This pin does two jobs in a drone's retracting leg. One pin is the leg's hinge; a second, identical one is the stop that the lowered leg rests against. Measured from the mid-plane of the leg, two aluminium cheek plates stand from 9.1 to 12.1 mm out on each side, with 5 mm holes for the pin. The leg's holder, 18 mm wide, turns on it through 75° with a 6.5 mm bore, and bears on it from 4.2 to 9 mm each side of the middle.

The hinge sees 1,200 N across it in a hard landing. The pin must also keep the cheeks from spreading, and come out for service. With two of each in an aircraft, we need 800 a year. It works outdoors in dry weather.

One stepped pin carries the leg and spaces the cheeks. It is turned from 303 stainless, which machines freely and doesn't rust in the bore.

The middle is 6.46 mm in diameter, 0.04 mm under the holder's bore, and 18.2 mm long. That leaves the 18 mm holder free to turn once the cheeks are tight on the shoulders. The ends are 4.96 mm, to enter the cheeks' holes.

Each end has an M3 thread 8 mm deep. The ends stop 0.2 mm short of the cheeks' outer faces, so a screw's head pulls the cheek against the shoulder, not against the pin. The head alone is too small for that: an M3 button head, 5.4 to 5.7 mm across, laps the cheek's 5 mm hole by only 0.2 to 0.35 mm all round, and deburring the hole can take most of it. So each screw gets an M3 washer, 7 mm across and 0.5 mm thick, which laps the hole by 1 mm. A screw 6 mm long still enters the pin by 5.3 mm. The thread weakens the end most: 600 N on the ring between 4.96 and 3 mm, 12 mm², is 49 MPa in shear. Both ends are alike, so the pin can't go in the wrong way round.

The part in CadQuery (millimetres):

```python
"""Leg pivot."""

import cadquery as cq

PITCH = {2: 0.4, 2.5: 0.45, 3: 0.5, 4: 0.7}
RETRACT_W = 18.2
CHEEK_T = 3
PIVOT_D = 6.5
PIVOT_END_D = 5
PIVOT_HALF = RETRACT_W / 2 + CHEEK_T - 0.2


def tapped(m, depth, z):
    """A blind thread, with its core hole two and a half pitches deeper."""
    top = cq.Workplane("XY", origin=(0, 0, z))
    core = top.circle((m - PITCH[m]) / 2).extrude(-(depth + 2.5 * PITCH[m]))
    return top.circle(m / 2).extrude(-depth).union(core)


pivot = (
    cq.Workplane("XY")
    .cylinder(2 * PIVOT_HALF, PIVOT_END_D / 2 - 0.02)
    .faces("|Z")
    .edges()
    .chamfer(0.3)
    .union(cq.Workplane("XY").cylinder(RETRACT_W, PIVOT_D / 2 - 0.02))
)

thread = tapped(3, 8, PIVOT_HALF)  # its screw takes a 7 mm washer, as the head barely laps the cheek's hole
pivot = pivot.cut(thread).cut(thread.mirror("XY"))

result = pivot
```
